A toothed belt drives a milling spindle through this pulley, 1:1 from a 46-tooth motor pulley whose flanges guide the belt. Positions run rearward from a shoulder on the shaft, 60 mm across.

- Belt: HTD 8M, 50 mm wide, centred at 28 mm.
- Shaft: 50 mm seat behind the shoulder. A lock nut 80 mm across lies in front, up to −4 mm.
- Bearing cover: its end face is at −6 mm, with a recess 93.6 mm across down to −11.5 mm. The pulley must close this recess against dirt without rubbing.
- Slit taper sleeve, which grips the shaft: 54 mm across at 45 mm, widening 0.6 mm per mm, 16 mm long.
- Clamp ring that pushes the sleeve in: front face at 59.5 mm, six 5.5 mm holes on a 75 mm circle.
- 70 N m, 1.5 kN belt pull, 6,000 rpm.
- The spindle is withdrawn through a 120 mm bore, pulley included.
- 600 a year.

The 1:1 drive fixes 46 teeth, and so the diameter: 46 × 8/π − 2 × 0.686 = 115.8 mm. That passes the 120 mm bore. Flanges would not be needed, as the motor pulley guides the belt. The teeth are 62 mm long, 6 mm more than the belt on each side.

The pulley is turned from C45. Its tooth gaps are round-bottomed and open at both ends, so they can be hobbed. A 4 mm groove round the middle lets air out from under the belt.

The bore fits the shaft with 0.02 mm of play and ends in a cone for the taper sleeve. The cone starts 2 mm ahead of the sleeve, which leaves it room to draw in. Six M5 threads in the rear face take the clamp ring's screws.

In front, an 83 mm recess clears the lock nut, and the 93 mm boss round it runs in the cover with a 0.3 mm gap. The finished pulley is blackened and balanced for 6,000 rpm.

The model, in build123d:

```python
"""Pulley. Z is the spindle's axis and runs rearward, toward its tail; the shaft's shoulder lies at Z = 316."""

import math
from build123d import *

EDGE, LEAD = 0.5, 1  # broken edge, lead-in chamfer
CORE = {4: 3.3, 5: 4.2, 6: 5, 8: 6.8}  # tap drills
RUN_OUT = 3  # a tap drill goes this far past the thread
SCREW = 5
SCREW_TAPPED = 11
NUT_D = 80
FLANGE_D = 165
TEETH_Z = 313
PULLEY_END_Z = 375
BOSS_D = 93
TEETH, BELT_PITCH, PITCH_LINE = 46, 8, 0.686
GROOVE_DEPTH, GROOVE_R, GROOVE_FLANK, TOOTH_R = 3.6, 2.65, 7, 1
PULLEY_D = TEETH * BELT_PITCH / math.pi - 2 * PITCH_LINE
VENT = (108, (TEETH_Z + PULLEY_END_Z) / 2 - 2, (TEETH_Z + PULLEY_END_Z) / 2 + 2)
PULLEY_Z, PULLEY_SEAT_Z, PULLEY_SEAT_D = 305, 316, 50
WEDGE_Z = 361
WEDGE_D = 54
WEDGE_TAPER = 0.6
CLAMP_CIRCLE = 75
CLAMP_ANGLES = range(30, 390, 60)


def wedge_d(z):
    return WEDGE_D + (z - WEDGE_Z) * WEDGE_TAPER


def plain(d, start, end, edge=EDGE):
    return [(d, start, edge), (d, end, edge)]


def chamfered(points):
    """A closed contour with its chamfers cut."""
    result = []
    for k, (d, z, *edge) in enumerate(points):
        for d1, z1, *_ in (points[k - 1], points[(k + 1) % len(points)]) if edge else ():
            share = edge[0] / math.hypot((d1 - d) / 2, z1 - z)
            result.append((d + (d1 - d) * share, z + (z1 - z) * share))
        if not edge:
            result.append((d, z))
    return result


def half_section(outside, inside, grooves=(), recesses=()):
    """The sketch that a turned piece is revolved from; grooves open outward, recesses inward."""
    with BuildSketch(Plane.XZ) as sketch:
        Polygon(*[(d / 2, z) for d, z in chamfered(inside[::-1] + outside)], align=None)
        for rim, cuts in ((FLANGE_D, grooves), (0, recesses)):
            for d, start, end in cuts:
                with Locations(((d + rim) / 4, (start + end) / 2)):
                    Rectangle(abs(rim - d) / 2, end - start, mode=Mode.SUBTRACT)
    return sketch.sketch


def rear(circle, z, angles):
    """Places on a face that looks toward the tail."""
    return [Rot(0, 0, a) * Pos(circle / 2, 0, z) for a in angles]


def tapped(places, d, depth, core=None):
    with Locations(*places):
        Hole(d / 2, depth)
        Hole((core or CORE[d]) / 2, depth + RUN_OUT)


RIM_D, GROOVE_CIRCLE = PULLEY_D + 0.4, PULLEY_D - 2 * (GROOVE_DEPTH - GROOVE_R)  # the teeth are cut from the rim
PULLEY_OUT = [(BOSS_D, PULLEY_Z, EDGE), (BOSS_D, TEETH_Z), *plain(RIM_D, TEETH_Z, PULLEY_END_Z, LEAD)]
PULLEY_IN = [
    (NUT_D + 3, PULLEY_Z, EDGE), (NUT_D + 3, PULLEY_SEAT_Z), *plain(PULLEY_SEAT_D + 0.02, PULLEY_SEAT_Z, WEDGE_Z - 2),
    (wedge_d(WEDGE_Z - 2), WEDGE_Z - 2), (wedge_d(PULLEY_END_Z), PULLEY_END_Z)]


def toothed_outline():
    """Round grooves with flanks that open outward, and rounded tips."""
    flank = math.radians(GROOVE_FLANK)
    with BuildSketch() as groove:
        Circle(GROOVE_R)
        with Locations((-GROOVE_R * math.sin(flank), 0)):
            Trapezoid(2 * GROOVE_R * math.cos(flank), GROOVE_R, 90 + GROOVE_FLANK, rotation=-90, align=(Align.CENTER, Align.MIN))
    with BuildSketch() as outline:
        Circle(PULLEY_D / 2)
        with PolarLocations(GROOVE_CIRCLE / 2, TEETH):
            add(groove.sketch, mode=Mode.SUBTRACT)
        fillet([v for v in outline.vertices() if math.hypot(v.X, v.Y) > PULLEY_D / 2 - 0.01], TOOTH_R)
    return outline.sketch


outline = toothed_outline()
with BuildPart() as pulley:
    revolve(half_section(PULLEY_OUT, PULLEY_IN, [VENT]), Axis.Z)
    with BuildSketch(Plane.XY.offset(PULLEY_Z)):
        add(outline)
    extrude(amount=PULLEY_END_Z - PULLEY_Z, mode=Mode.INTERSECT)
    tapped(rear(CLAMP_CIRCLE, PULLEY_END_Z, CLAMP_ANGLES), SCREW, SCREW_TAPPED)

result = pulley.part
```
